This closes the front of a small air cylinder and lets a needle out. Zero is the front face of the aluminium block; depths go inward. There is a recess 33 mm across and 2 mm deep, then a 28 mm bore to 11.5 mm, with a lead-in cone over its first 1.3 mm. A 3 mm air port is centred at 9.5 mm and has to stay open. The piston comes forward to 11 mm.

The 4 mm needle runs through the middle with a stroke of 3 mm. A flat steel plate with a 4.5 mm hole is later bolted across the front face, so you need no screws of your own. Air is at 6 bar, and it may leak neither round the outside nor along the needle. Use O-rings 24 x 2 and 4 x 1.5. It runs at about 70 °C. We make 40 a year.

The air port limits the depth: its edge begins at 8 mm, so the plug is 8 mm long and just leaves it open. A flange 32.6 mm across and 2 mm thick fills the recess. Air pushes the plug outward with 616 x 0.6 = 370 N, and the plate takes that across the whole front.

The outer O-ring's groove is 2.7 mm wide and lies from 3.9 to 6.6 mm deep, past the end of the lead-in cone, so the ring seals on the true bore. It is squeezed by 0.35 mm.

The needle's ring sits in a recess 6.5 mm across and 2 mm deep in the front face. The plate closes that recess, so a worn ring comes out without any hook or inner groove. Behind it the bore is 4.2 mm. Brass turns quickly and is kind to the needle.

The model, in CadQuery:

```python
"""Cylinder plug."""

import cadquery as cq

NEEDLE_D = 4
PLUG_D = 28
PLUG_L = 8
PLUG_FLANGE = (33, 2)

NEEDLE_R = NEEDLE_D / 2
SEAL_DEPTH, SEAL_GROOVE = 1.65, 2.7  # for an O-ring of cord 2
PLUG_R = PLUG_D / 2 - 0.05


def seal_groove(bore, z):
    land, floor = bore / 2 - 0.05, bore / 2 - SEAL_DEPTH
    return [
        (land, z + SEAL_GROOVE / 2),
        (floor, z + SEAL_GROOVE / 2),
        (floor, z - SEAL_GROOVE / 2),
        (land, z - SEAL_GROOVE / 2),
    ]


PLUG_SEAL, PLUG_RECESS = (PLUG_L + PLUG_FLANGE[1]) / 2 + 0.25, (6.5, 2)
PLUG_OUT = [
    (PLUG_R - 0.3, PLUG_L),
    (PLUG_R, PLUG_L - 0.3),
    *seal_groove(PLUG_D, PLUG_SEAL),
    (PLUG_R, PLUG_FLANGE[1]),
    (PLUG_FLANGE[0] / 2 - 0.2, PLUG_FLANGE[1]),
    (PLUG_FLANGE[0] / 2 - 0.2, 0),
]
PLUG_IN = [
    (NEEDLE_R + 0.1, PLUG_L),
    (NEEDLE_R + 0.1, PLUG_RECESS[1]),
    (PLUG_RECESS[0] / 2, PLUG_RECESS[1]),
    (PLUG_RECESS[0] / 2, 0),
]

result = (
    cq.Workplane("XZ")
    .polyline(PLUG_OUT + PLUG_IN[::-1])
    .close()
    .revolve(360, (0, 0, 0), (0, 1, 0))
)
```
